Each wheel of a small indoor robot hangs on the shaft of its own gearmotor. The part wanted here joins that motor to the flat plate below it. Take as datum the plate's top face and the vertical face toward the wheel, on the motor's centre line; dimensions in mm.

- Motor axis 20 above the plate. The gearbox is 32 across and lies on the side away from the wheel, with a 14 mm pilot 2 high and four M3 threads at ±8.5 by ±8.5.
- The plate has 4.5 mm holes at ±12 along it, 12.5 and 28.5 behind the datum face. Screws come from below, and nothing can be held from above once the motor is on.
- Two 3 mm dowels stand 3 proud of the plate at ±12, 20.5 behind the face. Their pitch may differ from this part's by 0.1.
- Worst load: 60 N upward at the wheel, 23 outside the face, with 15 N sideways at the floor, 20 below the plate's top.
- 4,000 a year.

Two flat faces at a right angle call for one bent piece: 2.5 mm DC01 steel, laser-cut, folded with a 1.5 mm inside radius and painted.

The wheel bends the foot most at its first screws: 60 × 35.5 + 15 × 20 = 2,430 N·mm on the 28 mm³ left beside the nut holes, or 86 MPa. That needs no gusset.

The upright has a 14.2 mm hole for the pilot and four 3.4 mm screw holes, and is rounded about the motor's axis. The foot is 36 long and takes four M4 clinch nuts in 5.4 mm holes, since no spanner reaches them under the motor.

One dowel enters a 3.03 hole, reamed after painting, since a coat of paint would make it too tight. The other enters a slot 4 long that points at the first. It allows 0.5 of pitch error each way, yet still sets the bracket square. A second round hole could refuse to go on. The foot also has a 9 mm hole between the two.

The part in CadQuery (millimetres):

```python
"""Motor bracket. The outer corner lies along x, the foot runs toward -y."""

import cadquery as cq

WHEEL_R = 40
AXLE_Z = WHEEL_R
M3_CLEAR = 3.4
BRACKET_T = 2.5
BEND_R = 1.5
FLOOR_Z = 20  # top of the plates
PLATE_Y = 73.5  # outer face of the motor brackets
PLATE_CORNER = 4
BRACKET_W = 38
BRACKET_FOOT = 36
BRACKET_SCREWS = [(x, y) for x in (-12, 12) for y in (45, 61)]  # from the axle and the robot's centre line
CLINCH_HOLE = 5.4  # for an M4 clinch nut
BRACKET_EYE = (53, 9)  # from the robot's centre line, diameter
DOWEL_PITCH = 24
DOWEL_SEATS = (2.97, 3.03)  # reamed: pressed into the plate, sliding in the bracket
DOWEL_SLOT_L = 4  # the second dowel of each pair stands in a slot that points at the first
BRACKET_SLOT_W = 3.2  # laser-cut
MOTOR_PILOT = (14, 2)
MOTOR_SCREWS = [(x, y) for x in (-8.5, 8.5) for y in (-8.5, 8.5)]  # M3 on a circle of 24
SIDES = (-1, 1)
BRACKET_DOWELS = [(s * DOWEL_PITCH / 2, BRACKET_EYE[0] - PLATE_Y) for s in SIDES]


def angle_section(foot, height, thickness):
    """An L with its outer corner on the origin: the foot runs along -x, the upright along +y."""
    outer_r = BEND_R + thickness
    return (
        cq.Workplane("YZ")
        .moveTo(0, outer_r)
        .lineTo(0, height)
        .lineTo(-thickness, height)
        .lineTo(-thickness, outer_r)
        .tangentArcPoint((-outer_r, thickness), relative=False)
        .lineTo(-foot, thickness)
        .lineTo(-foot, 0)
        .lineTo(-outer_r, 0)
        .tangentArcPoint((0, outer_r), relative=False)
        .close()
    )


axis_z = AXLE_Z - FLOOR_Z
outline = (
    cq.Workplane("XZ")
    .moveTo(-BRACKET_W / 2, 0)
    .lineTo(BRACKET_W / 2, 0)
    .lineTo(BRACKET_W / 2, axis_z)
    .threePointArc((0, axis_z + BRACKET_W / 2), (-BRACKET_W / 2, axis_z))
    .close()
    .pushPoints([(0, axis_z)])
    .circle((MOTOR_PILOT[0] + 0.2) / 2)
    .pushPoints([(x, axis_z + z) for x, z in MOTOR_SCREWS])
    .circle(M3_CLEAR / 2)
    .extrude(BRACKET_FOOT)
)
foot_holes = (
    cq.Workplane("XY")
    .pushPoints([(x, y - PLATE_Y) for x, y in BRACKET_SCREWS])
    .circle(CLINCH_HOLE / 2)
    .pushPoints([(0, BRACKET_EYE[0] - PLATE_Y)])
    .circle(BRACKET_EYE[1] / 2)
    .pushPoints([BRACKET_DOWELS[0]])
    .circle(DOWEL_SEATS[1] / 2)
    .pushPoints([BRACKET_DOWELS[1]])
    .slot2D(DOWEL_SLOT_L, BRACKET_SLOT_W)
    .extrude(BRACKET_T)
)
bracket = (
    angle_section(BRACKET_FOOT, axis_z + BRACKET_W, BRACKET_T)
    .extrude(BRACKET_W / 2, both=True)
    .intersect(outline)
    .edges("|Z and <Y")
    .fillet(PLATE_CORNER)
    .cut(foot_holes)
)

result = bracket
```
